A brake wire is gripped between a flat on a steel anchor and this plate, which one bolt presses down.

Datum: the bolt's axis where it meets the flat.

- Wire: 1.6 mm stranded steel, running straight past the bolt with its centre 4.1 mm to one side.
- The anchor has a shoulder 6.4 mm from the bolt on the same side, parallel to the wire.
- Bolt: M6, 12 mm long under its head, with a head 10.2 mm in diameter. The anchor has 6.5 mm of metal behind the flat.
- Hold 600 N in the wire without slip, with about 4 kN in the bolt.
- The plate must not turn as the bolt is tightened, nor bend the bolt.
- Wires are changed several times in the brake's life. Wet, salty surroundings.
- Quantity: 100,000 a year.

The wire lies on one side of the bolt only, so a flat plate would tilt and bend it. A heel on the other side, 0.5 mm high, keeps the plate square once the wire is squeezed to 1.1 mm.

The wire then takes about half the bolt's force, 2 kN. With friction of 0.15 on two faces that holds 600 N, with nothing to spare, so three cross ribs, 0.2 mm high, stand in the groove and bite the wire.

One edge is straight and lies 0.1 mm from the anchor's shoulder, which stops the plate turning. The opposite end is round, 10.6 mm wide, to match the bolt's head, and straight sides join the two. At 5.7 mm thick it leaves 6.3 mm of the bolt in the anchor.

Groove, ribs and heel all face one way, so the plate is pressed and sintered in steel. It is hardened to 38 HRC so that the ribs last through wire changes, then zinc-flake coated.

The part in FreeCAD (millimetres):

```python
"""Clamp plate."""

import FreeCAD as App
import Part
from FreeCAD import Vector

PLAY = 0.1
EYE = (-3.5, 3.2)
LEVER_T = 2.5
HUB = (EYE[0] - LEVER_T, EYE[0])
ANCHOR_FLANGE = 0.7
PINCH_Z = -13.1
PLATE_W, PLATE_T, PLATE_HOLE = 10.6, 5.7, 6.3
GROOVE_Y, GROOVE_R, GROOVE_DEPTH, RIB_H, RIB_PITCH = 4.1, 0.8, 0.6, 0.2, 3  # for 1.6 mm brake wire; three cross ribs bite it
HEEL_Y, HEEL_H = -3.6, 0.5  # opposite the groove: the plate lies square on the wire, squeezed to 1.1, and doesn't bend the bolt
FLAT_END = HUB[0] - ANCHOR_FLANGE


def plate_outline():
    """The straight edge lies along the anchor's flange, so the plate can't turn."""
    r, flat_y = PLATE_W / 2, FLAT_END - PINCH_Z - PLAY
    arc = Part.Arc(Vector(-r, 0, 0), Vector(0, -r, 0), Vector(r, 0, 0)).toShape()
    sides = Part.makePolygon([Vector(r, 0, 0), Vector(r, flat_y, 0), Vector(-r, flat_y, 0), Vector(-r, 0, 0)])
    outline = Part.Face(Part.Wire([arc] + sides.Edges)).extrude(Vector(0, 0, PLATE_T))
    corners = [
        e
        for e in outline.Edges
        if all(abs(v.Y - flat_y) < 1e-5 for v in e.Vertexes)
        and abs(e.Vertexes[0].X - e.Vertexes[-1].X) < 1e-5
        and abs(e.Length - PLATE_T) < 1e-5
    ]
    return outline.makeFillet(1, corners)


groove = Part.makeCylinder(
    GROOVE_R,
    2 * PLATE_W,
    Vector(-PLATE_W, GROOVE_Y, HEEL_H + GROOVE_DEPTH - GROOVE_R),
    Vector(1, 0, 0),
)
ribs = [
    Part.makeCylinder(
        0.5,
        2 * GROOVE_R,
        Vector(x, GROOVE_Y - GROOVE_R, HEEL_H + GROOVE_DEPTH - RIB_H + 0.5),
        Vector(0, 1, 0),
    )
    for x in (-RIB_PITCH, 0, RIB_PITCH)
]
bolt_hole = Part.makeCylinder(PLATE_HOLE / 2, PLATE_T)

profile = [(-PLATE_W, 0), (HEEL_Y - 0.3, 0), (HEEL_Y, HEEL_H), (PLATE_W, HEEL_H), (PLATE_W, PLATE_T), (-PLATE_W, PLATE_T)]
points = [Vector(-PLATE_W, y, z) for y, z in profile]
plate = Part.Face(Part.makePolygon(points + points[:1])).extrude(Vector(2 * PLATE_W, 0, 0))
plate = plate.cut(groove).fuse(ribs).common(plate_outline()).cut(bolt_hole).removeSplitter()

result = plate
Part.show(result)
```
